Behind the two lifting levers of a small robot, this part joins their supports and anchors the links that keep the pots upright. With x from the middle and y up from the levers' pivots, it fits a fixed 12 mm axle end at (137, 0), 7 mm spigots at (-152, -35) and (-122, -35), two pressed 6 mm link pins at (±137, -16), and a potentiometer at (-137, 0) with an M7 bush 7 mm long, a 2.5 mm nut and a locating tab 7.8 mm above; axle end and spigots project 4 mm for it. Each link pushes sideways with up to 30 N, a few light wires are tied along it, the site is dry, and one is needed a year.

The loads are small and everything mounts in one plane, so a flat plate does the job. I cut it by laser from acetal and face it to 4 mm, the length of the axle end and spigots. The M7 bush still passes through with its nut on.

The main bar is 16 mm high and 370 mm long, and runs from 4 to 20 mm above the pivots. Two tabs hang from it. The left one is 46 mm wide and reaches 43 mm down, which leaves 4.5 mm of material round the spigot holes. The right one is 24 mm wide and reaches 24 mm down, with 6 mm beside the axle hole.

If the bar takes a link's whole push, the bending is 30 × 28 / (4 × 256 / 6) = 5 MPa, low for acetal.

The potentiometer gets a 7.3 mm hole and a 3 mm hole for its tab, which stops it turning. All holes are made in one jig, so the pivots' spacing holds.

CAD program (build123d, mm):

```python
"""Cross beam. x across, y up from the levers' pivots."""

from build123d import *

CORNER = 2
UPRIGHT_X = 137
LEVER_BORE = 12
LEVEL_DROP = 16
ARM_PIN = 6
BEAM_T = 4
BEAM_L = 370
BEAM_UP = 20
BEAM_H = 16
BEAM_TABS = {-1: (46, 43), 1: (24, 24)}  # width, and depth below the pivot
WORM_HOLES = [(x, z) for z in (13, -35) for x in (-15, 15)]  # across and up from the left pivot; the last two are the spigots'
POST_SPIGOT = 7
POT_BUSH = 7
POT_TAB = 7.8
BEAM_HOLES = [
    (UPRIGHT_X, 0, LEVER_BORE), (-UPRIGHT_X, 0, POT_BUSH + 0.3), (-UPRIGHT_X, POT_TAB, 3),
    *[(s * UPRIGHT_X, -LEVEL_DROP, ARM_PIN) for s in (-1, 1)],
    *[(x - UPRIGHT_X, z, POST_SPIGOT) for x, z in WORM_HOLES[2:]],
]

with BuildPart() as beam:
    with BuildSketch() as outline:
        with Locations((0, BEAM_UP - BEAM_H / 2)):
            Rectangle(BEAM_L, BEAM_H)
        for side, (width, depth) in BEAM_TABS.items():
            with Locations((side * UPRIGHT_X, BEAM_UP)):
                Rectangle(width, BEAM_UP + depth, align=(Align.CENTER, Align.MAX))
        fillet(outline.vertices(), CORNER)
    extrude(amount=BEAM_T / 2, both=True)
    for x, y, d in BEAM_HOLES:
        with Locations((x, y)):
            Hole(d / 2)

result = beam.part
```
